This cover closes the robot's upper left rear corner, round the root of the handlebar. It comes off at every larger service, with the handlebar in place; 120 a year.

Datum: the foot of the handlebar's leg; x rearward, y outward, z up.
- Leg: 28 tube, leaning back at 65° from level
- Stay: 16 tube on the same y, axis 7 below the datum, running out through the tail
- Seams: top shell at x −64 and y −39; side panel at z −28
- M4 cover screws, level, from outside: x −18 and 150, z −20
- The outer face continues its neighbours' 3 mm skins: deck at z 80, and a hollow for the gripping hand, with its floor at z 12 behind x 92 and a 32° ramp ahead

A separate piece may close any gap inboard of the leg. Expect hands and splashes, but no real load.

The cover has to leave past a tube that stays put. It therefore has a slot, 30 wide, from the leg's hole to the inboard side: it lifts a little along the leg and draws off outward. A separate half collar, which stays on the leg, fills the slot. At the tail a notch, open at the bottom, passes the stay.

The skin is 3 thick and carries on the deck, side and hand hollow, with seams of 1.5 all round. Where the leg comes through, a collar stands about 12 out of the ramp; it ends 71 up the leg from the datum, in a ring of 45. Its bore is 31, so the tube doesn't rub when the handlebar stands a little off.

The two screws sit in recesses of 9, 1.4 deep, so their heads hardly stand out.

A formed sheet can't give the collar's ring, which is 7 thick, and a mould with slides doesn't pay at 120 a year. PA12 powder printing makes it in one piece, and paint matches it to its neighbours.

The part in CadQuery (millimetres):

```python
"""Left shoulder. It is drawn where it stands on the robot: the brief's datum lies at x 188, y -263, z 770, and outward is -y."""

import math
import cadquery as cq

FAR = 1200
CLEAR = {3: 3.4, 4: 4.5, 5: 5.5, 6: 6.6, 8: 9}
WALL = 3
SEAM = 1.5
HULL = [(230, -402, 408, 264, 222), (440, -386, 403, 286, 240), (650, -370, 398, 295, 247), (860, -354, 393, 280, 230)]
NOSE_FLAT, NOSE_SWEEP, NOSE_R, TAIL_FLAT, TAIL_SWEEP, TAIL_R, CROWN_R, FLANK_X, FLANK_R = 130, 14, 85, 156, 9, 64, 300, -110, 800
DECK_Z, EDGE_R, BROW_X, BROW_ANGLE, BROW_R = 850, 55, -188, 49, 100
LEDGE_Z, SCOOP_Y, SCOOP_X, SCOOP_ANGLE, SCOOP_R, SCOOP_FOOT_R, RIM_R = 782, 200, 280, 32, 26, 40, 9
WAIST_Z = 742
SHOULDER_X = 124
SHOULDER_Y = 224
SHOULDER_R = 25
COVER_SCREWS, COVER_SCREW_Z = (170, 338), 750
BAR_Y = 263
BAR_D = 28
BAR_ROOT = (188, 770)
BAR_RISE = 65
STAY_D = 16
COLLAR_AT = 71
COLLAR_D = 45
COLLAR_RING = 10
COLLAR_STEP = 2
FOOT_T = 6
TUBE = 25
RAIL_Z = 699
RAIL_TOP = RAIL_Z + TUBE
STAY_Z = RAIL_TOP + TUBE + FOOT_T + STAY_D / 2


def sin(a):
    return math.sin(math.radians(a))


def cos(a):
    return math.cos(math.radians(a))


def tan(a):
    return math.tan(math.radians(a))


def rounded(points):
    """A face through corners (x, y, radius)."""
    face = cq.Face.makeFromWires(cq.Wire.makePolygon([cq.Vector(x, y, 0) for x, y, _ in points], close=True))
    for x, y, r in points:
        corner = min(face.Vertices(), key=lambda v: (v.Center() - cq.Vector(x, y, 0)).Length)
        face = face.fillet2D(r, [corner])
    return face


def both(half):
    """A half outline and its mirror image about y = 0."""
    return half + [(x, -y, r) for x, y, r in half[::-1]]


def touches(edge, shape):
    """Whether the middle of the edge lies on the skin of the shape."""
    middle = cq.Vertex.makeVertex(*edge.positionAt(0.5).toTuple())
    return shape.Shells()[0].distance(middle) < 0.01


def body_form(depth=0):
    """The body's skin, or the surface that lies depth under it."""
    plans = []
    for z, nose, tail, half, slim in HULL:
        plan = rounded(both([(nose, NOSE_FLAT, CROWN_R), (nose + NOSE_SWEEP, slim, NOSE_R), (FLANK_X, half, FLANK_R), (tail - TAIL_SWEEP, half, TAIL_R), (tail, TAIL_FLAT, CROWN_R)])).outerWire()
        if depth:
            plan = plan.offset2D(-depth)[0]
        plans.append(plan.translate(cq.Vector(0, 0, z)))

    top, brow = DECK_Z - depth, BROW_X + depth * tan(BROW_ANGLE / 2)
    roof = (
        cq.Workplane("XZ")
        .polyline([(-600, 0), (600, 0), (600, top), (brow, top), (-600, top - (600 + brow) * tan(BROW_ANGLE))])
        .close()
        .extrude(FAR, both=True)
        .edges(cq.selectors.NearestToPointSelector((brow, 0, top)))
        .fillet(BROW_R - depth)
    )

    def crosses(e):
        return e.geomType() == "LINE" and e.Length() > 2 * TAIL_FLAT

    return (
        cq.Workplane(obj=cq.Solid.makeLoft(plans))
        .intersect(roof)
        .edges()
        .filter(lambda e: touches(e, roof.val()) and not crosses(e))
        .fillet(EDGE_R - depth)
    )


def scoop(depth=0):
    floor, foot = LEDGE_Z - depth, SCOOP_X - depth * tan(SCOOP_ANGLE / 2)
    back, wall = SCOOP_X - 200, SCOOP_Y - depth
    return (
        cq.Workplane("XZ", origin=(0, -wall, 0))
        .polyline([(back, floor + (foot - back) * tan(SCOOP_ANGLE)), (foot, floor), (600, floor), (600, 1000), (back, 1000)])
        .close()
        .extrude(400 - wall)
        .edges(cq.selectors.NearestToPointSelector((foot, -(wall + 400) / 2, floor)))
        .fillet(SCOOP_FOOT_R + depth)
        .faces(">Y")
        .edges()
        .filter(lambda e: e.Center().z < 900 and e.Center().x < 590)
        .fillet(SCOOP_R + depth)
    )


def hull(depth=0):
    """The body, with a scoop for the hand under the left arm of the handlebar."""
    body, hand = body_form(depth), scoop(depth)
    return (
        body.cut(hand)
        .edges()
        .filter(lambda e: touches(e, body.val()) and touches(e, hand.val()))
        .fillet(RIM_R - depth)
    )


# The foot of the left arm of the handlebar, z along its leg.
leg = cq.Plane(
    origin=(BAR_ROOT[0], -BAR_Y, BAR_ROOT[1]),
    xDir=(sin(BAR_RISE), 0, -cos(BAR_RISE)),
    normal=(cos(BAR_RISE), 0, sin(BAR_RISE)),
)

# The left shoulder with its whole collar, which ends in a stepped ring.
r, step = COLLAR_D / 2, COLLAR_AT - COLLAR_RING
collar = (
    cq.Workplane("XZ")
    .polyline([
        (0, 25),
        (r - 3, 25),
        (r + COLLAR_STEP + 1, COLLAR_AT - 24),
        (r + COLLAR_STEP, step - 1),
        (r, step),
        (r, COLLAR_AT - 2),
        (r - 2, COLLAR_AT),
        (0, COLLAR_AT),
    ])
    .close()
    .revolve(360, (0, 0, 0), (0, 1, 0))
    .val()
    .moved(cq.Location(leg))
)

x0, y1 = SHOULDER_X + SEAM, -(SHOULDER_Y + SEAM)
outline = (
    cq.Workplane("XY", origin=(0, 0, WAIST_Z + SEAM))
    .polyline([(x0, -400), (500, -400), (500, y1), (x0, y1)])
    .close()
    .extrude(FAR - WAIST_Z - SEAM)
    .edges("|Z and <X and >Y")
    .fillet(SHOULDER_R - SEAM)
)

skin = hull()
cover = skin.union(cq.Workplane(obj=collar)).intersect(outline).cut(hull(WALL))

# The bore of the collar and its slot.
bore = cq.Workplane(leg).workplane(offset=20).circle((BAR_D + 3) / 2).extrude(100)
collar_slot = cq.Workplane(leg).workplane(offset=20).center(0, 29.75).rect(BAR_D + 2, 60.5).extrude(100)
cover = cover.cut(bore).cut(collar_slot)

stay_slot = (
    cq.Workplane("XY", origin=(350, -BAR_Y, 700))
    .box(100, 18, STAY_Z + 9 - 700, centered=(False, True, False))
    .edges("|X and >Z")
    .fillet(8)
)
cover = cover.cut(stay_slot)

# The floor of the recess for each screw lies 1.4 under the skin.
for x in COVER_SCREWS:
    line = cq.Edge.makeLine(cq.Vector(x, 0, COVER_SCREW_Z), cq.Vector(x, -600, COVER_SCREW_Z))
    y = min(v.Center().y for v in line.intersect(skin.val()).Vertices())
    floor = cq.Workplane("XZ", origin=(x, y + 1.4, COVER_SCREW_Z))
    cover = cover.cut(floor.circle(CLEAR[4] / 2).extrude(-8)).cut(floor.circle(9 / 2).extrude(8))

result = cover
```
